A lift-up lid, 15.5 kg complete, covers the laser tubes at the rear of a cutter's moving bridge and swings 98 degrees on a hinge line; 120 are made a year. From that line, three hinges at the centre and 650 mm to each side offer a face 2 mm behind with M4 threads 48 mm apart, 17 mm below; the bridge's roof is 5 mm below, its end walls 788 mm to each side, and a sill to land on lies 225 mm below, 285 to 315 mm behind, while hoses and cradles inside reach to 49 mm below and 281 mm behind. Two rails under the top 560 mm either side of centre, one pushed by a 240 N gas spring, a 30 mm square tube between them in the rear top corner and a switch-magnet tab are welded on, and the rear takes a bow handle of 96 mm centres, 188 mm below, and a trim panel on four screws 240 and 720 mm either side of centre, 113.5 mm below.

Top and rear in one folded sheet give a stiff corner and no seam above the tubes. I use 1.5 mm DC01, 1,570 mm wide, which leaves 3 mm to each end wall.

The top lies level with the roof and runs back to 300 mm, clear of the cradles at 281 mm. There the sheet turns down 220 mm to the sill and ends in a 15 mm inward lip, so a flat strip lands there and not a cut edge. At the hinges it turns down 22 mm, which gives the screws their face and stiffens the front edge.

The gas spring lifts at one end only, and an open folded sheet twists easily. The welded square tube closes the rear corner between the rails and carries that lift across. The flange has six 4.5 mm hinge holes; the rear has two for the handle and four of 5.5 mm for the trim. The sheet is laser-cut, folded, welded and then powder-coated.

The part in CadQuery (millimetres):

```python
"""Hatch. Drawn shut, about its hinge line."""

import cadquery as cq

COVER = 1.5
BEND_RADIUS = 2
CLEAR = {3: 3.4, 4: 4.5, 5: 5.5, 6: 6.6, 8: 9}
PROUD = 15
GANTRY_TOP = 1138
BAY_HALF = 786
SILL_TOP, RIB_Z, RIB_BRACKETS_Y, HANDLE_Z, HANDLE_SPAN = 918, (972, 1087), (-720, -240, 240, 720), 955, 96
RIDGE_U = 335
HINGE_REACH = 35
HINGE_RISE = 5
HINGES_Y = (-650, 0, 650)
HINGE_Z = GANTRY_TOP + HINGE_RISE
HINGE_SCREWS = (-24, 24)
HINGE_MOVING = 17
LID_GAP = 2
LID_FLANGE = 22


def block(low, high):
    """A block over the hatch's whole width, between two corners in x and z."""
    return (
        cq.Workplane("XZ")
        .moveTo(*low)
        .rect(high[0] - low[0], high[1] - low[1], centered=False)
        .extrude(BAY_HALF - 1, both=True)
    )


def holes(centres, d, x):
    """Cutters through a sheet whose low side is at x."""
    return cq.Workplane("YZ", origin=(x, 0, 0)).pushPoints(centres).circle(d / 2).extrude(COVER)


rear, top, foot = HINGE_REACH - RIDGE_U, -HINGE_RISE, SILL_TOP - HINGE_Z

outside = block((rear, foot), (-LID_GAP, top)).edges("|Y").fillet(BEND_RADIUS + COVER)
inside = (
    block((rear + COVER, foot + COVER), (-LID_GAP - COVER, top - COVER))
    .edges("|Y")
    .fillet(BEND_RADIUS)
)
opening = block((rear + PROUD, foot), (-LID_GAP, top - LID_FLANGE))

hinge_screws = [(y + dy, -HINGE_MOVING) for y in HINGES_Y for dy in HINGE_SCREWS]
rib_brackets = [(y, sum(RIB_Z) / 2 - HINGE_Z) for y in RIB_BRACKETS_Y]
handle = [(y, HANDLE_Z - HINGE_Z) for y in (-HANDLE_SPAN / 2, HANDLE_SPAN / 2)]

result = (
    outside.cut(inside)
    .cut(opening)
    .cut(holes(hinge_screws, CLEAR[4], -LID_GAP - COVER))
    .cut(holes(rib_brackets, CLEAR[5], rear))
    .cut(holes(handle, CLEAR[4], rear))
)
```
